This leg ties the left frame beam of a walking-aid wheelchair to its front caster, and holds up one of the seat's two links. We build 200 a year. Datum: x forward from the rear axle, z up from the floor, y out from the chair's middle.

- **Beam:** inner face at y = 248. Four M8 bolts in a 32 mm square, centred at (507, 523) and turned 38 degrees.
- **Caster head:** face at y = 243, M8 at (803, 237) and (803, 260).
- **Footplate hinge:** on the leg's inner side at y = 233, M6 at (830.4, 247.5) and (841.6, 192.7). The upper screw runs on into the caster head.
- **Seat link:** an M8 pivot screw at (234, 694), seated at y = 233. It pulls 1.6 kN forward and down at 46 degrees.

The caster pushes up with 350 N at y = 313. A foot may press 500 N on the footplate at y = 110. The user walks just inside, so nothing may tie this leg to the opposite side. Keep it light.

The caster pushes up outside the leg and the foot presses down inside it, so both twist it the same way. The footplate alone gives 500 N × 130 mm = 65 N m. With no tie across, the plate has to resist this by its own thickness.

- **Thickness:** 15 mm, which fills the space from y = 233 to the beam at 248. Stiffness across a plate goes with the cube, so this is 3.4 times a 10 mm plate.
- **Foot:** milled to 10 mm on the outer face, to meet the caster head at y = 243.
- **Upper horn:** milled to 8 mm. The seat link pulls nearly along it, passing only 77 mm from the centre of the beam bolts.
- **Steps:** a 3 mm radius in each inside corner.
- **Windows:** three truss bays and several slots take out weight between the chords.

7075 is chosen for its strength in bending. The outline is cut by water jet, because a laser's heat leaves fine cracks in the edges of 7075; one face is milled, and the pivot and lower hinge holes are tapped. The leg will still give sideways under load, which needs a test.

CAD program (CadQuery, mm):

```python
"""Left truss leg.

The origin is the brief's x = 506, z = 521, on the outer face at y = 248. Here x runs forward, y up, and z inward to the inner face at z = 15.
"""

import math
import cadquery as cq


def polar(point, length, angle):
    return (point[0] + length * math.cos(math.radians(angle)), point[1] + length * math.sin(math.radians(angle)))


def heading(a, b):
    return math.degrees(math.atan2(b[1] - a[1], b[0] - a[0]))


def offset(origin, angle, point):
    """Where a point of a link lies, if the link's origin and angle are given."""
    return polar(polar(origin, point[0], angle), point[1], angle + 90)


CLEAR = {3: 3.4, 4: 4.5, 5: 5.5, 6: 6.6, 8: 8.5}
WHEEL_D = 254
AXLE, BEAM_ANGLE = (0, WHEEL_D / 2), 38
LEG_BOLTS_AT, LEG_BOLT_PITCH = 643, 32
LEG_BOLTS = [(LEG_BOLTS_AT + a * LEG_BOLT_PITCH / 2, b * LEG_BOLT_PITCH / 2) for a in (-1, 1) for b in (-1, 1)]


def on_beam(along, across=0):
    return offset(AXLE, BEAM_ANGLE, (along, across))


LEG_Y = (233, 248)
LEG_OUTLINE = [
    (859, 181, 19), (859, 290, 14), (568, 517, 200), (377, 650, 200), (314, 690, 60), (223, 711, 13), (217, 685, 13),
    (322, 645, 60), (508, 481, 200), (790, 268, 10), (790, 224, 6), (821, 224, 6), (821, 181, 19),
]
HORN_T, HORN_FROM, LEG_FOOT_T, LEG_FOOT_FROM, LEG_STEP_R = 8, 30, 10, 276, 3  # its outer face is milled down above the beam, and under the caster's head
LEG_T = LEG_Y[1] - LEG_Y[0]
TRUSS_FROM, TRUSS_ANGLE, TRUSS_PITCH, TRUSS_BAYS = (506, 521), -37.6, 112, 3
TRUSS_WINDOWS = [[(47, -22, 7), (120, 20, 5), (47, 20, 6)], [(70, -19, 5), (149, -19, 6), (149, 24, 7)]]
LEG_SLOTS = [((-210, 1), 9, (-193, 3), 10), ((-166, 4), 9, (-124, 3), 13), ((-90, 3), 14, (-62, 2), 16)]
HORN_SLOT, LEG_HOLE = ((262, 686), 7, (316, 668), 10), 26  # beside the hanger's pivot; between the bolts
CASTER_BOLTS = [(803, 237), (803, 260)]
HANGER_TOP = (234, 694)
FOOT_HINGE = (835, 225)
FOOT_ANGLE = 11.5
BLOCK_SCREWS = (23, -33)
FOOT_BOLTS = [offset(FOOT_HINGE, FOOT_ANGLE, (0, z)) for z in BLOCK_SCREWS]


def within(point):
    """A point of the side plane, or a corner with its radius, as seen from the truss's origin."""
    return (point[0] - TRUSS_FROM[0], point[1] - TRUSS_FROM[1], *point[2:])


def outline(plane, corners):
    """A polygon through (x, y) or (x, y, radius)."""
    for i, corner in enumerate(corners):
        back = heading(corner, corners[i - 1])
        ahead = heading(corner, corners[(i + 1) % len(corners)])
        half = ((ahead - back + 180) % 360 - 180) / 2
        radius, slope = sum(corner[2:]), math.radians(abs(half))
        cut = radius / math.tan(slope)
        start = polar(corner, cut, back)
        plane = plane.lineTo(*start) if i else plane.moveTo(*start)
        if radius:
            middle = polar(corner, radius / math.sin(slope) - radius, back + half)
            plane = plane.threePointArc(middle, polar(corner, cut, ahead))
    return plane.close()


def link(plane, a, radius_a, b, radius_b):
    """Two circles and the tangents between them."""
    way, spread = heading(a, b), math.degrees(math.acos((radius_a - radius_b) / math.dist(a, b)))
    rear = [polar(a, radius_a, way + turn) for turn in (spread, 180, -spread)]
    front = [polar(b, radius_b, way + turn) for turn in (-spread, 0, spread)]
    return (
        plane.moveTo(*rear[0]).threePointArc(rear[1], rear[2])
        .lineTo(*front[0]).threePointArc(front[1], front[2])
        .close()
    )


leg = outline(cq.Workplane("XY"), [within(corner) for corner in LEG_OUTLINE]).extrude(LEG_T)

truss = cq.Workplane("XY").transformed(rotate=(0, 0, TRUSS_ANGLE))
for slot in LEG_SLOTS:
    truss = link(truss, *slot)
for bay in range(TRUSS_BAYS):
    for window in TRUSS_WINDOWS:
        truss = outline(truss, [(x + bay * TRUSS_PITCH, y, radius) for x, y, radius in window])
leg = leg.cut(truss.extrude(LEG_T))

horn_slot = link(cq.Workplane("XY"), within(HORN_SLOT[0]), HORN_SLOT[1], within(HORN_SLOT[2]), HORN_SLOT[3])
leg = leg.cut(horn_slot.extrude(LEG_T))

for points, size in (
    ([on_beam(LEG_BOLTS_AT)], LEG_HOLE),
    ([on_beam(*bolt) for bolt in LEG_BOLTS] + CASTER_BOLTS, CLEAR[8]),
    ([HANGER_TOP], 8),
    (FOOT_BOLTS[:1], CLEAR[6]),
    (FOOT_BOLTS[1:], 6),
):
    holes = cq.Workplane("XY").pushPoints([within(point) for point in points]).circle(size / 2).extrude(LEG_T)
    leg = leg.cut(holes)

LEG_STEPS = [  # a point of each step, the way that is milled down, and the thickness left
    (within(on_beam(LEG_BOLTS_AT, HORN_FROM)), BEAM_ANGLE + 90, HORN_T),
    (within((CASTER_BOLTS[0][0], LEG_FOOT_FROM)), -90, LEG_FOOT_T),
]
for point, angle, left in LEG_STEPS:
    side = cq.Plane(
        origin=(*point, 0),
        xDir=(*polar((0, 0), 1, angle), 0),
        normal=(*polar((0, 0), 1, angle - 90), 0),
    )
    floor = LEG_T - left
    step = outline(cq.Workplane(side), [(0, floor, LEG_STEP_R), (400, floor), (400, -LEG_T), (0, -LEG_T)])
    leg = leg.cut(step.extrude(200, both=True))

result = leg
```
